- Job: one of two side members that tie the axle tube of a golf trolley to the bracket at the foot of its spine.
- Datum: the axle tube's centre line and the trolley's middle. The rail lies level with the axle.
- Rear: meets the 63.5 mm aluminium axle tube square, 150 mm from the middle, in a permanent joint.
- Front: enters the foot bracket through a round-ended notch 19.25 mm wide, 28 mm from the middle. Two M6 bolts cross it sideways, 362 and 385 mm ahead of the axle.
- Between: a vertical M5 bolt holds the tray, 255 mm ahead and 76.5 mm from the middle.
- Load at the front end: 108 N of drive thrust lengthwise and 29 N vertically.
- Outdoors, wet grass and mud.
- 10,000 a year; one shape should serve both sides.

The rail has to step 122 mm inward between axle and bracket. I bend it from one 19.05 mm tube of 6061, with two 35 degree bends of 48 mm radius. Both ends stay straight, so the bracket bolts pass through round tube.

The thrust's 122 mm offset gives at most 108 x 0.122 = 13.2 N m, and the vertical load gives 29 x 0.365 = 10.6 N m at the weld. A 2.5 mm wall has a section modulus of 478 mm³, so even added together they make 50 MPa. Welding softens 6061 to a yield of roughly 100 MPa, so I don't go thinner.

The rear end is coped to the axle tube's 63.5 mm curve, which lets the weld run all round without a hole in that tube. All holes go right through, and the shape is flat, so the same rail turned over fits the other side.

The part in build123d (millimetres):

```python
"""Rail. The origin is on the tube's centre line, 150 mm from the trolley's middle and 29.5 mm ahead of the axle's centre line; -Y runs forward, -X toward the middle, Z up."""

import math
from build123d import *

CUT = Mode.SUBTRACT
STRUT_D = 19.05
TUBE_WALL = 1.5
AXLE_TUBE_D = 63.5
WELDED_WALL = 2.5
RAIL_X, RAIL_SEAT = 150, 29.5  # the rail starts this far from the axle's centre line before it is coped
RAIL_BEND_Y, RAIL_ANGLE, RAIL_END_X, RAIL_END_Y, RAIL_R = -150, 35, 28, -400, 48
M5_HOLE = 5.3
M6_HOLE = 6.3
BRACKET_BOLTS_Y = (-362, -385)
TRAY_BOLT_Y = -255
TRAY_BOLT_X = RAIL_X - (RAIL_BEND_Y - TRAY_BOLT_Y) * math.tan(math.radians(RAIL_ANGLE))


def rod(a, b, d, mode=CUT):
    """A hole or pin from a to b."""
    a, b = Vector(a), Vector(b)
    with Locations(Plane((a + b) / 2, z_dir=b - a).location):
        Cylinder(d / 2, (b - a).length, mode=mode)


def bent_tube(points, d, radius, wall=TUBE_WALL):
    with BuildLine() as path:
        FilletPolyline(*points, radius=radius)
    with BuildSketch(Plane(points[0], z_dir=Vector(points[1]) - Vector(points[0]))) as ring:
        Circle(d / 2)
        Circle(d / 2 - wall, mode=CUT)
    sweep(ring.sketch, path.wire())


RAIL_PATH = [(0, 0, 0), (0, RAIL_BEND_Y + RAIL_SEAT, 0),
             (RAIL_END_X - RAIL_X, RAIL_BEND_Y + RAIL_SEAT - (RAIL_X - RAIL_END_X) / math.tan(math.radians(RAIL_ANGLE)), 0), (RAIL_END_X - RAIL_X, RAIL_END_Y + RAIL_SEAT, 0)]


def across(at, way, d, reach):
    """A drilled hole (start, direction, diameter, depth) right through what lies within reach of a point."""
    return Vector(at) - Vector(way) * (reach + 0.5), Vector(way), d, 2 * reach + 1


def drill(holes):
    for start, way, d, depth in holes:
        rod(start, start + way * depth, d)


X = Vector(1, 0, 0)
Z = Vector(0, 0, 1)
RAIL_HOLES = [across((TRAY_BOLT_X - RAIL_X, TRAY_BOLT_Y + RAIL_SEAT, 0), Z, M5_HOLE, STRUT_D / 2),
              *[across((RAIL_END_X - RAIL_X, y + RAIL_SEAT, 0), X, M6_HOLE, STRUT_D / 2) for y in BRACKET_BOLTS_Y]]


def cope(y):
    """Hollows a tube's end for the axle tube, whose axis lies at y."""
    rod((-STRUT_D, y, 0), (STRUT_D, y, 0), AXLE_TUBE_D)


with BuildPart() as rail:
    bent_tube(RAIL_PATH, STRUT_D, RAIL_R, WELDED_WALL)
    cope(RAIL_SEAT)
    drill(RAIL_HOLES)

result = rail.part
```
